Two links of a robot arm meet at a pair of Ø92 lips, and this clamp pulls them together. Each joint takes two like pieces, 2,400 a year. Heights are from the face where the lips meet.

- Link's lip: its back is flat, at −2.2.
- Flange's lip: its back lies at +2.2 at the rim and slopes away at 20° toward the axis.
- Behind both lips the metal is cut back to Ø88.
- Room: from the link's shoulder at −4.7 to a housing that turns past it, at +4.8 within Ø92 and at +5.3 outside that. With a thin cover over it, all must stay within about Ø114.
- The joint carries 217 N m in torsion or bending, and mustn't slip at twice that.
- A fitter opens it from outside with a hexagon key, with the arm standing.

To hold 450 N m by friction, the lips must be pressed together with about 44 kN. A wedge does that with small screws: a flat flank on one side, a 20° flank on the other, and an M4 screw at each end drawn to 5.5 kN. The force is an estimate, still to be tested.

It comes to some 155 N per millimetre of lip. With a lever of 1.45 mm on a 2.2 mm wall, that is about 280 MPa of bending, and more at the notch. 6061 would yield, so the clamp is 42CrMo4, with R0.5 at the groove's roots.

It is turned as a ring and parted, with 2 mm between the halves. One end takes a screw's head and the other has a thread, so both halves are the same piece. A slot removes the thin wall beside the head. Two holes through each half hold it down while the ring is parted. The groove's floor stands 0.6 mm off the lips, so only the flanks touch.

CAD program (FreeCAD, mm):

```python
"""Large coupling clamp. Here z = 0 is the end face of the housing that turns past it, and the lips meet at z = -5.3; +z points toward that housing."""

import math

import FreeCAD as App
import Part
from FreeCAD import Vector

GAP = 1  # between the end face of a drive's housing and its output flange
BAND_T = 1
CLAMP_FLANK, CLAMP_SPLIT, CLAMP_PLAY = 20, 2, 0.3
CLAMP_FLOOR, CLAMP_ROOT = 0.6, 0.5  # the groove's floor stands off the lips, and has this radius at both roots
CLAMP_FIXTURE = (45, 135)  # each half is screwed down through holes at these angles while the ring is parted

# M4
pitch, clear, counterbore = 0.7, 4.3, 7.3

# J1 to J3
skin_d = 114
lip_d, lip_height, lip_t = 92, 2, 2.2
flange_t = 9
m, length, circle = 4, 16, 102
coupling_seat = 7

flange_face = -GAP - flange_t
joint_z = (flange_face - GAP) / 2 + 0.2
root = lip_d / 2 - lip_height


def polar(radius, angle):
    return radius * math.cos(math.radians(angle)), radius * math.sin(math.radians(angle))


def flank(radius):
    """The z of the cone that the flange's lip and the clamp bear on."""
    return round(joint_z + lip_t + (lip_d / 2 - radius) * math.tan(math.radians(CLAMP_FLANK)), 3)


bore, floor, rim = root + CLAMP_PLAY, lip_d / 2 + CLAMP_FLOOR, skin_d / 2 - BAND_T
low, high = joint_z - (flange_t / 2 - 0.1), joint_z + (flange_t / 2 - 0.1)
chamfer = 0.3
x, entry, end = circle / 2, skin_d / 4 + 3, CLAMP_SPLIT / 2


def clamp_outline():
    return [(bore, low), (rim - chamfer, low), (rim, low + chamfer), (rim, high - chamfer), (rim - chamfer, high),
            (bore, high), (bore, flank(bore)), (floor, flank(floor)),
            (floor, joint_z - lip_t), (bore, joint_z - lip_t)]


def clamp_holes():
    """One end takes a screw's head, the other the thread of the second screw."""
    along = Vector(0, 1, 0)
    head = [Part.makeCylinder(counterbore / 2, entry + 0.3 - coupling_seat, Vector(x, coupling_seat, joint_z), along),
            Part.makeCylinder(clear / 2, coupling_seat + 1, Vector(x, 0, joint_z), along)]

    # blind, for a screw that grips so far
    grip = length - coupling_seat - end
    thread_l = round(grip + 1.6 * pitch, 1)
    depth = round(thread_l + 2 * pitch + 0.3, 1)
    thread = [Part.makeCylinder(m / 2, thread_l + 0.3, Vector(-x, end - 0.3, joint_z), along),
              Part.makeCylinder((m - pitch) / 2, depth, Vector(-x, end, joint_z), along)]

    fixture = [Part.makeCylinder(clear / 2, high - low + 2, Vector(*polar(x, a), low - 1)) for a in CLAMP_FIXTURE]
    return head + thread + fixture


def clamp_window():
    """Width, first and last y of the slot that takes away the thin wall beside a screw's head."""
    width = m + 1
    return width, coupling_seat + width / 2, skin_d / 6


width, first, last = clamp_window()

profile = [Vector(r, 0, z) for r, z in clamp_outline()]
half = Part.Face(Part.makePolygon(profile + profile[:1])).revolve(Vector(0, 0, 0), Vector(0, 0, 1), 360)
roots = [e for e in half.Edges if isinstance(e.Curve, Part.Circle) and abs(e.Curve.Radius - floor) < 0.01]
half = half.makeFillet(CLAMP_ROOT, roots)
half = half.common(Part.makeBox(2 * rim + 2, rim + 1, high - low + 2, Vector(-rim - 1, end, low - 1)))

for hole in clamp_holes():
    half = half.cut(hole)

r = width / 2
a, b = Vector(x, first, joint_z - r), Vector(x, last, joint_z - r)
c, d = Vector(x, last, joint_z + r), Vector(x, first, joint_z + r)
slot = Part.Wire([
    Part.LineSegment(a, b).toShape(),
    Part.Arc(b, Vector(x, last + r, joint_z), c).toShape(),
    Part.LineSegment(c, d).toShape(),
    Part.Arc(d, Vector(x, first - r, joint_z), a).toShape(),
])
half = half.cut(Part.Face(slot).extrude(Vector(2 * width, 0, 0)))

result = half.removeSplitter()
Part.show(result)
```
